The upper door of a delivery robot opens downward. For safety the drive may lift it but not press it onto a hand at the end of its way: the door, 11 N, sinks by its own weight and must be free to stop on a hand while the drive runs on for 50 mm. This part joins the door's right edge to its rail carriage and to the drive.

Measured from the centre of the carriage's outer face:
- Carriage: four M3 threads, 20 mm apart fore and aft, 15 mm in height.
- Door: two bosses whose ends lie 42 mm ahead, 11 mm outward, 12 mm above and below. The door's flank stands 16.6 mm outward.
- Drive: a plastic key, 17 mm wide and 24 mm high, centred 43.5 mm behind. With the door shut it stands 27.5 to 51.5 mm up. Cheeks on it leave a gap from 0.5 mm inward to 2.5 mm outward.
- The key lifts with up to 57 N.
- The part passes a slot from 3 mm inward to 5 mm outward.

3,000 a year.

Lifting without pushing calls for a slot that the key can run down in. The arm is a 2 mm DC01 blade, laser cut, bent once and zinc plated; it fits between the key's cheeks with 0.5 mm on each side.

The slot is 74 mm high, the key's 24 mm plus the 50 mm of free way, and 17.3 mm wide. Its top edge lies 51.5 mm above the carriage's centre, where the key bears when it lifts the door and holds it shut.

A frame closes the slot all round, with sides of 4.85 mm and a 6 mm top bar. If the side next to the carriage carried the whole 57 N alone, it would see about 86 MPa (57 × 11 ÷ 7.8 mm³ from bending, and 57 ÷ 9.7 mm² from the pull), which this steel bears.

In front, a foot 15.5 mm wide turns outward over the bosses and stays 1.1 mm clear of the door's flank. The blade is 36 mm high over the carriage and its four screws.

CAD program (build123d, mm):

```python
"""Right door arm. x and y run from the robot's middle: the centre of the carriage's outer face lies at (-190, -140, 0), outward is -x and ahead is -y."""

from build123d import *

X, Y, Z = Vector(1, 0, 0), Vector(0, 1, 0), Vector(0, 0, 1)
LEFT, RIGHT = SIDES = (1, -1)  # the robot's own sides, as signs of x
ON_BASE = (Align.CENTER, Align.CENTER, Align.MIN)
CLEAR = {3: 3.4, 4: 4.5, 5: 5.5, 6: 6.6, 8: 8.5}
THIN = 2
PLATE_X = 175
RAIL_X = PLATE_X + THIN
RAIL_Y, RAIL_H, CARRIAGE_HOLES = -140, 13, (20, 15)
BLADE_X = RAIL_X + RAIL_H
GRIP_SCREW_Y = (-102, -91)
YIELD, KEY_W, KEY_Z, KEY_PLAY = 50, 17, (-4.5, 19.5), 0.3  # the upper leaf's lost motion; the slider's key, from the clamp's screws
DOORS = {  # heights over the ground; the switches stand on the robot's left side alone, and don't meet this arm
    "lower": dict(way=1, travel=245, grip=264, carriage=264, shaft=530, idler=244, rail=(233, 295), motor=RIGHT, switches=((241, 1), (532, -1)), foot_y=-196, bosses=(181, (252, 276))),
    "upper": dict(way=-1, travel=328, grip=914, carriage=882, shaft=566, idler=935, rail=(531, 385), motor=LEFT, switches=((905, -1), (558, -1)), foot_y=-182, bosses=(201, (870, 894))),
}


def grid(xs, ys, zs):
    return [Vector(x, y, z) for x in xs for y in ys for z in zs]


def both(*values):
    return [side * v for side in SIDES for v in values]


def facing(point, out, x_dir=None):
    """A place at the point, with its z along out."""
    return Location(Plane(origin=point, x_dir=x_dir or (Y if abs(Vector(out).X) > 0.9 else X), z_dir=out))


def door_bosses(bay, sides=SIDES):
    x, heights = DOORS[bay]["bosses"]
    return grid([side * x for side in sides], [DOORS[bay]["foot_y"]], heights)


def drill(d, points, way, deep=8, back=None):
    """Holes from each point along the way; without a depth given they go through a plate on either side of it."""
    back = (8 if deep == 8 else 0) if back is None else back
    with Locations(*[facing(Vector(p) - way * back, way) for p in points]):
        Cylinder(d / 2, deep + back, align=ON_BASE, mode=Mode.SUBTRACT)


def outline(*points):
    """A closed outline; a third number rounds that corner."""
    turn = sum(a[0] * b[1] - a[1] * b[0] for a, b in zip(points, points[1:] + points[:1]))
    points = points if turn > 0 else points[::-1]
    with BuildSketch() as sketch:
        Polygon(*[p[:2] for p in points], align=None)
        for x, y, radius in (p for p in points if len(p) == 3):
            fillet(sketch.vertices().sort_by_distance((x, y, 0))[0], radius)
    return sketch.sketch


def flange(start, stop, out, up, high, t, leg=None):
    """A square bend of inner radius t and its leg. start and stop lie on the sharp outer corner, and the sheet so far ends 2 t short of it.
    leg: the leg's outline in (along, up) from start, if it isn't a plain strip with round corners."""
    start, along = Vector(start), (Vector(stop) - Vector(start))
    with BuildSketch() as bend:
        Circle(2 * t)
        Circle(t, mode=Mode.SUBTRACT)
        Rectangle(2 * t, 2 * t, align=(Align.MIN, Align.MAX), mode=Mode.INTERSECT)
    extrude(Plane(start + (up - out) * 2 * t, out, out.cross(up)) * bend.sketch, amount=along.length, dir=along.normalized())
    leg = leg or outline((0, 2 * t), (along.length, 2 * t), (along.length, high, t), (0, high, t))
    extrude(Plane(start, along, along.cross(up)) * leg, amount=t, dir=-out)


def arm_screws(bay, side):
    """Screw places on the blade's outer face: four into the carriage, and two in the drive's key, which here fall inside the slot and cut nothing."""
    door, x = DOORS[bay], [side * (BLADE_X + THIN)]
    return grid(x, [RAIL_Y + v for v in both(CARRIAGE_HOLES[0] / 2)], [door["carriage"] + v for v in both(CARRIAGE_HOLES[1] / 2)]), grid(x, GRIP_SCREW_Y, [door["grip"]])


bay = "upper"
side = RIGHT

door, half = DOORS[bay], 18
rise, foot = door["grip"] - door["carriage"], door["foot_y"]
tail, knee = [sum(GRIP_SCREW_Y) / 2 + v for v in both(13.5 if rise else 10.5)]
outward = door["bosses"][0] > BLADE_X
heel = side * (BLADE_X if outward else BLADE_X + THIN)
slot = (rise + KEY_Z[0] - YIELD, rise + KEY_Z[1])
low, high = (slot[0] - 4.5, slot[1] + 6) if rise else (-7, 7)
with BuildPart() as arm:
    with BuildSketch(Plane.YZ.offset(side * (BLADE_X + THIN / 2))):
        add(outline((foot + 2 * THIN, -half), (knee, -half, 2), (knee, low, 4), (tail, low, 4), (tail, high, 4), (knee, high, 4), (knee, half, 2), (foot + 2 * THIN, half)))
        if rise:  # the upper leaf only hangs on its sliders
            with Locations((sum(GRIP_SCREW_Y) / 2, sum(slot) / 2)):
                RectangleRounded(KEY_W + KEY_PLAY, slot[1] - slot[0], 1, mode=Mode.SUBTRACT)
    extrude(amount=THIN / 2, both=True)
    flange((heel, foot, -half), (heel, foot, half), -Y, X * (side if outward else -side), 15.5, THIN)
    drill(CLEAR[3], [p - Z * door["carriage"] for holes in arm_screws(bay, side) for p in holes], X)
    drill(CLEAR[3], [p - Z * door["carriage"] for p in door_bosses(bay, [side])], Y)

result = arm.part
```
